The ram of our 3,100 mm press brake carries the punches down onto the sheet. Zero is the middle of its lower edge, in the plane of the pressing force.

- Two rods push 785 kN each at x = ±1,330. Their round seats, 140 across with a 50 x 6 pilot, land 400 up. M24 studs reach 170 below that; their nuts are fitted from the front.
- Above the seats, the cylinders leave 2,380 free between them.
- Four guide blocks lie against a plane 35 behind zero. Each has two M20 screws, 90 apart, at x = ±1,010, centred 318 and 888 up.
- Fifteen punch clamps, 210.7 apart, press on the lower edge with 506 kN per metre in all. Their plates lie 33 in front of zero, each on two M10 screws 98 apart, 40 up.
- Scale links: two M6 each behind x = ±1,413.5, 202 and 298 up.
- Covers in front of the rods' nuts: two M6 each at x = ±1,330, 187 and 355 up.
- One M8 screw in the right end, 77 up.

Bow spoils the bend angle. 150 a year.

Bow decides the shape. One 70 mm plate of S355 is 1,220 tall in the middle, where the moment is 785,000 x 1,330 - 506 x 1,550² / 2 = 436 kN m. That gives 436,000,000 / (70 x 1,220² / 6) = 25 MPa. At the shoulders' height of 400, the middle would be (1,220 / 400)³ = 28 times less stiff in bending.

The plate is flame-cut. Faces, lower edge, shoulders and windows are then milled, since guides, clamps and rods all locate on them.

The tall part is 2,260 wide and passes between the cylinders. Its inside corners have a 115 radius, because stress rises there; the radius ends 15 short of the rod seats.

Under each rod a window, 84 x 80, gives access to the stud's nuts and leaves a bridge 120 deep. I estimate 225 MPa at its corners, which have a 20 radius. This has to be measured on the first machine.

The clamps' seat is milled 2 deep. Two 50 mm holes near the top take slings for some 1.6 t. The slings bend round both rims of each hole, so these have a radius of 10: a sharp rim could cut a sling under load.

CAD program (build123d, mm):

```python
"""Ram. z is measured from the floor: the brief's zero lies at z = 1220. The front faces -y.
The values for hoods, lamp, cabinet and cable ties belong to other parts and don't shape the ram."""

from build123d import *

X, Y, Z = Vector(1, 0, 0), Vector(0, 1, 0), Vector(0, 0, 1)
CUT = Mode.SUBTRACT
SIDES = (-1, 1)  # left, right


def about(middle, width):
    return middle - width / 2, middle + width / 2


def row(count, pitch, middle=0):
    return [middle + (k - (count - 1) / 2) * pitch for k in range(count)]


def block(x, y, z, mode=Mode.ADD):
    """A box between two limits on each axis."""
    with Locations(tuple(sum(span) / 2 for span in (x, y, z))):
        Box(*(abs(b - a) for a, b in (x, y, z)), mode=mode)


def rounds(starts, way, d, length, mode=Mode.ADD):
    """Round bosses, or holes, that run from each start along way."""
    with Locations(*[Plane(Vector(start), z_dir=way).location for start in starts]):
        Cylinder(d / 2, length, align=(Align.CENTER, Align.CENTER, Align.MIN), mode=mode)


def outline(plane, corners):
    """A sketch through corners (u, v), or (u, v, radius) where they are rounded."""
    with BuildSketch() as sketch:
        Polygon(*[corner[:2] for corner in corners], align=None)
        for u, v, radius in [corner for corner in corners if len(corner) == 3]:
            fillet(sketch.vertices().sort_by_distance((u, v, 0))[0], radius)
    return plane * sketch.sketch


def prism(axis, span, corners, mode=Mode.ADD):
    """An outline extruded over span: corners are (y, z) along X, (x, z) along Y, (x, y) along Z."""
    plane = Plane.YZ if axis is X else Plane.XZ if axis is Y else Plane.XY
    extrude(outline(plane, corners).moved(Pos(axis * min(span))), amount=abs(span[1] - span[0]), dir=axis, mode=mode)


def oblong(u, v, radius):
    return [(u[0], v[0], radius), (u[1], v[0], radius), (u[1], v[1], radius), (u[0], v[1], radius)]


SHEET = 2  # covers; every bend has an inside radius of one thickness
EDGE_BREAK = 0.5  # of the cut edges of plates and sheets that a hand or a cable meets
PITCH = {4: 0.7, 5: 0.8, 6: 1, 8: 1.25, 10: 1.5, 12: 1.75, 16: 2, 20: 2.5, 24: 3, 30: 3.5}
CLEAR = {4: 4.5, 5: 5.5, 6: 6.6, 8: 9, 10: 11, 12: 13.5, 16: 17.5, 20: 22, 24: 26, 30: 33}
CAP = "ISO4762"
BUTTON = "ISO7380"


class Screws:
    """A pattern of like screws. at: under their heads; way: where they point; grip: what they pass before their thread; sunk: depth of the counterbore."""
    def __init__(self, standard, d, length, grip, way, at, sunk=0):
        self.standard, self.d, self.length, self.grip, self.way, self.at, self.sunk = standard, d, length, grip, way, at, sunk

    def _replace(self, **changes):
        return Screws(**{"standard": self.standard, "d": self.d, "length": self.length, "grip": self.grip, "way": self.way, "at": self.at, "sunk": self.sunk, **changes})

    def on(self, place):
        return self._replace(way=(place * Pos(self.way)).position - place.position, at=[(place * Pos(Vector(p))).position for p in self.at])

    def side(self, side):
        flip = lambda v: Vector(side * v.X, v.Y, v.Z)
        return self._replace(way=flip(self.way), at=[flip(Vector(p)) for p in self.at])

    def past(self, depth):
        return [Vector(p) + self.way * depth for p in self.at]


def tapped(*patterns, through=0):
    for s in patterns:
        rounds(s.past(s.grip), s.way, s.d, through or s.length - s.grip + 2 * PITCH[s.d], CUT)


class Bores:
    """Like holes that take no screw of the machine. at: their mouths; way: into the piece."""

    def __init__(self, d, depth, way, at):
        self.d, self.depth, self.way, self.at = d, depth, way, at

    def _replace(self, **changes):
        return Bores(**{"d": self.d, "depth": self.depth, "way": self.way, "at": self.at, **changes})

    def side(self, side):
        flip = lambda v: Vector(side * v.X, v.Y, v.Z)
        return self._replace(way=flip(self.way), at=[flip(Vector(p)) for p in self.at])

    def places(self, depth=0):
        return [Plane(Vector(p) + self.way * depth, z_dir=-self.way).location for p in self.at]


def bores(*each):
    for holes in each:
        rounds(holes.at, holes.way, holes.d, holes.depth, CUT)


LENGTH = 3100  # bend length
PLATE = 70  # ram and bed
FACE = PLATE / 2
FRAME_X, FRAME_T = 1330, 60  # side frames and cylinders
FRAME_IN, FRAME_OUT = about(FRAME_X, FRAME_T)
FRAME_TOP = 2440
THROAT = 410
RAM_BOTTOM, RAM_BAND, RAM_SHOULDER, RAM_TOP = 1220, 1285, 1620, 2440
SPAN = about(0, LENGTH)
JOINT_PILOT = 50
JOINT_RECESS = 6
STUD_D = 24
GUIDE_Z = (1538, 2108)
GUIDE_BACK = 187
GUIDES = [Pos(0, 0, z) for z in GUIDE_Z]
GUIDE_SCREWS = Screws(CAP, 20, 80, 50, -Y, [(1010, FACE + 50, z) for z in about(0, 90)], GUIDE_BACK - FACE - 50)
SCALE_FRAME_X = (1388, 1403)
SCALE_Y = 205
SCALE_HEAD_Z = 1550
LINK_X = (1406, 1421)
LINK_FOOT = 15
SCALE_ROD = 80
LINK_Z = SCALE_HEAD_Z - SCALE_ROD
LINK_SCREWS = Screws(CAP, 6, 30, LINK_FOOT, -Y, [(sum(LINK_X) / 2, FACE + LINK_FOOT, z) for z in about(LINK_Z, 96)])
WINDOW_W, WINDOW_Z, WINDOW_R = 84, (1420, 1500), 20
RAM_COVER_SCREWS = Screws(BUTTON, 6, 12, SHEET, Y, [(0, -FACE - SHEET, z) for z in (1407, 1575)])
RAM_END_SCREW = Screws(CAP, 8, 65, 50, -X, [(LENGTH / 2 + 50, 0, 1297)])
RAM_SLINGS = Bores(50, PLATE, Y, [(x, -FACE, RAM_TOP - 70) for x in about(0, 1100)])
SLING_RIM = 10  # radius of both rims of these holes, round which the slings bend
RAM_STUD_HOLES = Bores(CLEAR[STUD_D], RAM_SHOULDER - WINDOW_Z[1], -Z, [(s * FRAME_X, 0, RAM_SHOULDER) for s in SIDES])
RAM_PILOTS, RAM_NECK, NECK_R = RAM_STUD_HOLES._replace(d=JOINT_PILOT, depth=JOINT_RECESS), 1130, 115
FRAMES = [Pos(s * FRAME_X, 0, 0) for s in SIDES]
CLAMP_W, CLAMP_COUNT, CLAMP_HOLES = 150, 15, about(0, 98)
CLAMP_FACE = 2 - FACE
CLAMPS = [Pos(x, 0, 0) for x in row(CLAMP_COUNT, (LENGTH - CLAMP_W) / (CLAMP_COUNT - 1))]


def clamp_row(z):
    return Screws(CAP, 10, 30, 8, Y, [(x, CLAMP_FACE - 8, z) for x in CLAMP_HOLES], 7)


HANGER_SCREWS = clamp_row(1260)
HOOD_Z = (1922, 2737)
FASCIA_Z = (2180, 2720)
NOTCH_Z = 2280
LAMP_LONG = 1720
LAMP_Y = (-85, -55)
LAMP_ENTRY = Bores(12, SHEET, Z, [(30 - LAMP_LONG / 2, sum(LAMP_Y) / 2, NOTCH_Z)])
BOSS_HIGH = 15  # welded bosses, tapped M8
CABINET_Y = (620, 1420)
CABINET_Z = (880, 2080)
CABINET_DEEP = 278
CABINET_DOOR_DEEP = 20
CABINET_FACE = -FRAME_OUT - CABINET_DEEP - 2 - CABINET_DOOR_DEEP
CABINET_MOUTH = -FRAME_OUT - CABINET_DEEP
MOUNT_T = 3
MOUNT_FACE = -FRAME_OUT - SHEET - BOSS_HIGH - MOUNT_T


def on_cabinet(y, z, x=CABINET_FACE):
    return Plane((x, y, z), x_dir=-Y, z_dir=-X).location


class Module:
    """What clips onto a rail. wide: along it; ways: wire entries in its upper and in its lower side."""

    def __init__(self, wide, high, deep, ways):
        self.wide, self.high, self.deep, self.ways = wide, high, deep, ways


MODULES = {"End clip": Module(9.5, 48, 35, 0), "Terminal strip": Module(31.2, 48, 47, 6), "Valve terminals": Module(72.8, 48, 47, 14), "Supply terminals": Module(51, 48, 47, 5), "Motor terminals": Module(40.8, 48, 47, 4),
           "Pump breaker": Module(54, 85, 74, 3), "Pump contactor": Module(55, 114, 135, 4), "Soft starter": Module(45, 125, 120, 4), "Crowning breaker": Module(45, 97, 92, 3),
           "Crowning contactor": Module(45, 58, 78, 4), "Drive breaker": Module(18, 85, 74, 1), "Supply breaker": Module(18, 85, 74, 1), "Power supply": Module(85, 125, 130, 6),
           "Circuit protector": Module(36, 90, 80, 4), "Safety controller": Module(135, 100, 115, 25), "Axis controller": Module(130, 100, 80, 17), "Valve amplifier": Module(110, 100, 80, 18)}
RAIL_ROWS = {1050: ["Terminal strip"] * 11 + ["Supply terminals"], 1295: ["Circuit protector", "Safety controller", "Axis controller", "Valve amplifier"],
             1590: ["Drive breaker", "Supply breaker", "Power supply", "Crowning contactor", "Crowning contactor", "Crowning breaker", "Soft starter", "Pump contactor", "Pump breaker"],
             1850: ["Terminal strip"] * 2 + ["Valve terminals"] * 2 + ["Terminal strip", "Motor terminals"]}  # height of the rail -> what it carries, from the front of the machine backward
DIN_RAIL_Y = 1030
DUCT_Z = (1155, 1435, 1745)
TERMINAL_RAILS, DUCTS = [[Plane((MOUNT_FACE, DIN_RAIL_Y, z), x_dir=Y, z_dir=-X).location for z in heights] for heights in (RAIL_ROWS, DUCT_Z)]
SERVO_DRIVE = on_cabinet(722, 1590, MOUNT_FACE)
BOND_GLAND = Plane((-FRAME_OUT - 60, CABINET_Y[0] + 42, CABINET_Z[0]), z_dir=-Z).location  # for the frame's earth wire


def rail_row(k):
    """Names and places of what the k-th rail carries, between two end clips."""
    names = ["End clip", *list(RAIL_ROWS.values())[k], "End clip"]
    widths = [MODULES[name].wide for name in names]
    return [(name, TERMINAL_RAILS[k] * Pos(sum(widths[:n]) + (widths[n] - sum(widths)) / 2, 0, 2)) for n, name in enumerate(names)]


def clipped(name):
    return [place for k in range(len(RAIL_ROWS)) for other, place in rail_row(k) if other == name]


def entry(place, rank=0):
    """The gland in the cabinet's floor or roof that lines up with a place on the mounting plate; glands stand in two ranks."""
    upper = place.position.Z > max(DUCT_Z)
    return Plane((MOUNT_FACE - 50 - 40 * rank, place.position.Y, CABINET_Z[upper]), z_dir=Z if upper else -Z).location


CABINET_GLANDS = [entry(strip, k % 2) for k, strip in enumerate(clipped("Terminal strip"))] + [BOND_GLAND] + [entry(SERVO_DRIVE * Pos(x, 0, 0), 1) for x in about(0, -40)]


def ram_screws():
    """The screws that go into the ram."""
    hangers = HANGER_SCREWS._replace(at=[p for clamp in CLAMPS for p in HANGER_SCREWS.on(clamp).at])
    return [hangers, RAM_END_SCREW, *[pattern.side(s) for s in SIDES for pattern in (*[GUIDE_SCREWS.on(guide) for guide in GUIDES], LINK_SCREWS, RAM_COVER_SCREWS.on(FRAMES[1]))]]


ties = {}  # where cable ties are fixed on other parts


def stick(name, on, at, out, along):
    ties[name] = on, Plane(at, x_dir=along, z_dir=out).location


for s, hand in zip(SIDES, ("left", "right")):
    n, frame = (3 + s) // 2, f"{hand.title()} side frame-1"
    stick(f"{hand} link", f"Scale link-{n}", (s * LINK_X[1], 110, LINK_Z + 15), X * s, -Z)
    stick(f"{hand} scale", f"Scale frame-{n}", (s * SCALE_FRAME_X[1], SCALE_Y + 52, 1620), X * s, Z)
    for name, z in (("high", 1300), ("low", 760)):
        stick(f"{hand} throat {name}", f"Scale frame-{n}", (s * SCALE_FRAME_X[1], THROAT + 55, z), X * s, -Z)
    for name, y, z, along in (("rear", 1400, 200, Z), ("middle", 1000, 470, -Y)):
        stick(f"{hand} {name}", frame, (s * FRAME_IN, y, z), X * -s, along)
    stick(f"{hand} top", frame, (s * FRAME_X, 640, FRAME_TOP), Z, Y)
stick("fascia", "Fascia-1", (LAMP_ENTRY.at[0][0], LAMP_Y[0], FASCIA_Z[1] - SHEET), -Z, Y)
for name, x in (("inner", -1020), ("outer", -1380)):
    stick(f"hood {name}", "Hood top-1", (x, 20, HOOD_Z[1] - SHEET), -Z, -X)
stick("lamp", "Left side frame-1", (-FRAME_OUT, 740, 2340), -X, Y)
stick("pendant", "Left side frame-1", (-FRAME_OUT, 545, 2070), -X, Z)
for name, place in zip(("servo encoder", "servo motor"), CABINET_GLANDS[-2:]):
    stick(name, "Mounting plate-1", (MOUNT_FACE, place.position.Y, 1220), -X, Z)
stick("drive", "Mounting plate-1", (MOUNT_FACE, 745, DUCT_Z[2]), -X, Y)
stick("wall", "Cabinet-1", (CABINET_MOUTH + 80, CABINET_Y[1] - SHEET, 1060), -Y, Z)
for name, y, z in (("door", 1365, 1530), ("fan", 1235, 1400)):
    stick(name, "Cabinet door-1", (CABINET_FACE + SHEET, y, z), X, Z)

end = LENGTH / 2
half = [(end, RAM_BOTTOM), (end, RAM_SHOULDER - 20), (end - 20, RAM_SHOULDER), (RAM_NECK, RAM_SHOULDER, NECK_R), (RAM_NECK, RAM_TOP - 190), (700, RAM_TOP)]
with BuildPart() as ram:
    prism(Y, (-FACE, FACE), half + [(-x, *rest) for x, *rest in reversed(half)])
    block(SPAN, (-FACE, CLAMP_FACE), (RAM_BOTTOM, RAM_BAND), CUT)  # seat of the clamps
    for side in SIDES:
        prism(Y, (-FACE, FACE), oblong(about(side * FRAME_X, WINDOW_W), WINDOW_Z, WINDOW_R), CUT)
    chamfer(ram.faces().filter_by(Axis.Y).edges().filter_by(lambda edge: edge.center() != Vector(0, CLAMP_FACE, RAM_BAND)), EDGE_BREAK)  # all but the seat's inside corner
    bores(RAM_SLINGS, RAM_STUD_HOLES, RAM_PILOTS)
    fillet(ram.edges().filter_by(GeomType.CIRCLE).filter_by_position(Axis.Z, RAM_TOP - 100, RAM_TOP), SLING_RIM)  # only the slings' holes lie so high
    tapped(*ram_screws())

result = ram.part
```
